A pinion of about 0.5 kg hangs on the downward shaft of a robot's base motor. This part keeps it there. Measure from the floor of the recess in the pinion's free end.

- The recess is 34 mm across and 11 mm deep.
- The pinion's bore is 24 mm, and its keyway reaches 15.3 mm from the axis.
- The shaft ends 1 mm short of the recess floor and has an M8 thread. The cap screw's head is 13 mm across and 8 mm high.
- Nothing may stand out beyond the pinion's end face.
- The key must not be able to creep out.
- The teeth are straight and give no thrust, but the drive reverses all day in grease.
- Yearly need: 500.

The screw has to pull on the pinion, not on the shaft. The shaft stops 1 mm short of the recess floor, so a flat disc across the bore does this.

Thickness is settled by the recess: 11 mm less the 8 mm head leaves 3 mm, and the head then ends flush. The diameter is 33 mm, which enters the 34 mm recess freely. Less its 0.3 mm chamfer, it gives a bearing ring 4.2 mm wide round the bore, and its 16.5 mm radius covers the keyway at 15.3 mm, so the key is shut in.

The disc bridges from the 13 mm head to the 24 mm bore and is bent by the screw's pull, so I use C45 rather than soft sheet. It is turned and drilled 9 mm from bar, parted off and faced. The outer edges have 0.3 mm chamfers.

The disc does not bear an M8's full pull. The usual 25 Nm for class 8.8 gives 25 / (0.2 × 0.008) = 15.6 kN. The disc's section, 12 mm wide and 3 mm thick, yields right through at 12 × 3² / 4 × 300 MPa = 8.1 Nm. With 5.5 mm from the head's edge to the bore, that is a pull of 8100 × 2π / 5.5 = 9.3 kN, and the disc then dishes toward the shaft. So I have the screw tightened to 6 Nm only, which gives 3.8 kN: ample for a pinion that weighs 5 N and has no thrust, and under half of what dishes the disc. The assembly drawing gives this torque beside the screw, since a fitter would otherwise use the 25 Nm. The screw is set in thread-locking sealant, on threads free of grease, or the reversing drive could work it loose.

The part in build123d (millimetres):

```python
"""A1 washer. Its M8 screw is tightened to 6 Nm only, or the disc dishes, and is set in thread-locking sealant."""

import math
from collections import namedtuple
from functools import cache
from build123d import *

X = Vector(1, 0, 0)
Y = Vector(0, 1, 0)
LEAD_IN = 0.5
PITCH = {3: 0.5, 4: 0.7, 5: 0.8, 6: 1, 8: 1.25, 10: 1.5, 12: 1.75}
TAP_DRILL = {3: 2.5, 4: 3.3, 5: 4.2, 6: 5, 8: 6.8, 10: 8.5, 12: 10.2}
CLEARANCE = {3: 3.4, 4: 4.5, 5: 5.5, 6: 6.6, 8: 9, 10: 11, 12: 13.5}
SUNK_HEAD = 2.24  # ISO 10642, times the thread
Holes = namedtuple("Holes", "name way at d depth thread pitch blind sink sink_depth reamed over point", defaults=(0, 0, False, 0, 0, False, 0, 140))
Seat = namedtuple("Seat", "name way at d depth core fit over", defaults=(0, False, 0))  # round; core: the hole that is there before
Bore = namedtuple("Bore", "name way at d depth core")  # a seat that only a boring head reaches; its lead-in is cast
Spigot = namedtuple("Spigot", "name way at d depth around root", defaults=(0,))  # stands up from a shoulder that is cleared to the diameter "around"; root: the radius at its foot
Cone = namedtuple("Cone", "name way at d depth angle")  # a long lead-in at the mouth of a bore, at that angle to its axis
Flat = namedtuple("Flat", "name way at w h r over")  # a face or pocket floor, cleared to "over" above it


def tan(degrees):
    return math.tan(math.radians(degrees))


def face(at, way):
    """The plane through a point that looks one way."""
    return Plane(Vector(at), x_dir=Y - way * way.Y if abs(way.X) > 1e-6 else X, z_dir=way)


def drill_size(holes):
    if not holes.thread:
        return holes.d
    return TAP_DRILL[holes.d] if holes.pitch == PITCH.get(holes.d) else holes.d - holes.pitch


def figure(plane, points):
    """A polygon; a third number rounds that corner."""
    with BuildSketch(plane) as sketch:
        Polygon(*[p[:2] for p in points], align=None)
        for p in points:
            if len(p) > 2:
                fillet(sketch.vertices().sort_by_distance((p[0], p[1], 0))[0], p[2])
    flat = sketch.sketch.face()
    return flat if flat.normal_at().dot(plane.z_dir) > 0 else -flat


def oblong(plane, w, h, r=0, at=((0, 0),), turn=0):
    """Rectangles with round corners, slots or discs."""
    with BuildSketch(plane) as sketch:
        with Locations(*at):
            if w == h == 2 * r:
                Circle(r)
            elif min(w, h) == 2 * r:
                SlotOverall(max(w, h), 2 * r, rotation=turn + 90 * (h > w))
            elif r:
                RectangleRounded(w, h, r, rotation=turn)
            else:
                Rectangle(w, h, rotation=turn)
    return sketch.sketch


def turned(profile, plane=Plane.XY, mode=Mode.ADD):
    """Revolves (radius, height) points about the plane's normal."""
    revolve(figure(Plane(plane.origin, x_dir=plane.x_dir, z_dir=-plane.y_dir), profile), Axis(plane.origin, plane.z_dir), mode=mode)


def hole_profile(holes):
    r, tip, top = holes.d / 2, drill_size(holes) / 2, holes.over + 0.01
    if holes.sink_depth:
        mouth = [(holes.sink / 2, top), (holes.sink / 2, -holes.sink_depth), (r, -holes.sink_depth)]
    elif holes.sink:
        mouth = [(holes.sink / 2, top), (holes.sink / 2, 0), (r, r - holes.sink / 2)]
    else:
        mouth = [(r, top)]
    if 0 < holes.thread < holes.depth:
        mouth += [(r, -holes.thread), (tip, -holes.thread)]
        r = tip
    return [(0, top), *mouth, (r, -holes.depth), (0, -holes.depth - holes.blind * r / tan(holes.point / 2))]


def seat_profile(seat):
    r, top = seat.d / 2, seat.over + 0.01
    mouth = [(r + LEAD_IN, top), (r + LEAD_IN, 0), (r, -LEAD_IN)] if seat.fit else [(r, top)]
    return [(0, top), *mouth, (r, -seat.depth), (0, -seat.depth)]


def spigot_profile(spigot):
    r, out = spigot.d / 2, spigot.around / 2
    foot = (r, -spigot.depth, spigot.root) if spigot.root else (r, -spigot.depth)
    return [(r - LEAD_IN - 1, 1), (out, 1), (out, -spigot.depth), foot, (r, -LEAD_IN)]


def cone_profile(cone):
    return [(0, 1), (cone.d / 2 + (cone.depth + 1) * tan(cone.angle), 1), (cone.d / 2 - tan(cone.angle), -cone.depth - 1), (0, -cone.depth - 1)]


def cutters(cut):
    """What a cut takes away."""
    if isinstance(cut, Flat):
        return [Solid.extrude(oblong(face(cut.at, cut.way), cut.w, cut.h, cut.r).face(), cut.way * cut.over)]
    if isinstance(cut, Bore):
        return cutters(Seat(*cut))
    if isinstance(cut, Holes):
        return [face(p, cut.way).location * solid_of(tuple(hole_profile(cut))) for p in cut.at]
    profile = {Seat: seat_profile, Spigot: spigot_profile, Cone: cone_profile}[type(cut)]
    return [face(cut.at, cut.way).location * solid_of(tuple(profile(cut)))]


def machine(*cuts):
    """Cuts faces and seats, and then holes, into the piece that is being built."""
    for kinds in ((Flat, Seat, Bore, Spigot, Cone), Holes):
        if tools := [tool for cut in cuts if isinstance(cut, kinds) for tool in cutters(cut)]:
            add(tools, mode=Mode.SUBTRACT)


@cache
def solid_of(profile):
    with BuildPart() as part:
        turned(profile)
    return part.part


Motor = namedtuple("Motor", "name frame flange body length cap cap_length pilot pilot_height pcd bolt shaft shaft_length key tap plug neck stator rotor", defaults=(0, 0, 0))
MOTOR_130 = Motor("A1", 130, 12, 122, 172, 84, 47, 110, 6, 145, 8, 24, 55, 36, 8, 46)
MOTOR_80 = Motor("A4", 80, 8, 80, 90, 60, 34, 70, 3, 90, 6, 19, 35, 25, 5, 16)
Ring = namedtuple("Ring", "bore outer width")
CROSS_SEAL = Ring(16, 24, 5)
A1_PINION_RECESS = (34, 11)
DISC_T = 3
SHAFT_COLLAR = CROSS_SEAL.bore


def chamfered(points, size=LEAD_IN):
    """Breaks the corners of a profile that are marked "c"; a number after the mark is the size."""
    out = []
    for before, p, after in zip([points[-1], *points], points, [*points[1:], points[0]]):
        if "c" in p:
            c = p[3] if len(p) > 3 else size
            out += [tuple(round(a + (b - a) * c / math.dist(p[:2], q[:2]), 3) for a, b in zip(p[:2], q[:2])) for q in (before, after)]
        else:
            out.append(p)
    return out


def round_piece(profile, *cuts):
    with BuildPart() as part:
        turned(profile)
        machine(*cuts)
    return part.part


def washer_profile(d, t, m, sunk=True):
    """An end washer that holds a wheel on its shaft."""
    hole, head = CLEARANCE[m] / 2, SUNK_HEAD * m / 2
    return chamfered([(hole, 0), (d / 2, 0, "c", 0.3), (d / 2, t, "c", 0.3), *([(head, t), (hole, round(t - head + hole, 2))] if sunk else [(hole, t)])])


END_WASHERS = {"A1": washer_profile(A1_PINION_RECESS[0] - 1, DISC_T, MOTOR_130.tap, False), "A4": washer_profile(28, 4, MOTOR_80.tap), "mitre": washer_profile(SHAFT_COLLAR, DISC_T, 4),
               "small": washer_profile(43, DISC_T, 4), "large": washer_profile(56, DISC_T, 4)}

result = round_piece(END_WASHERS['A1'])
```
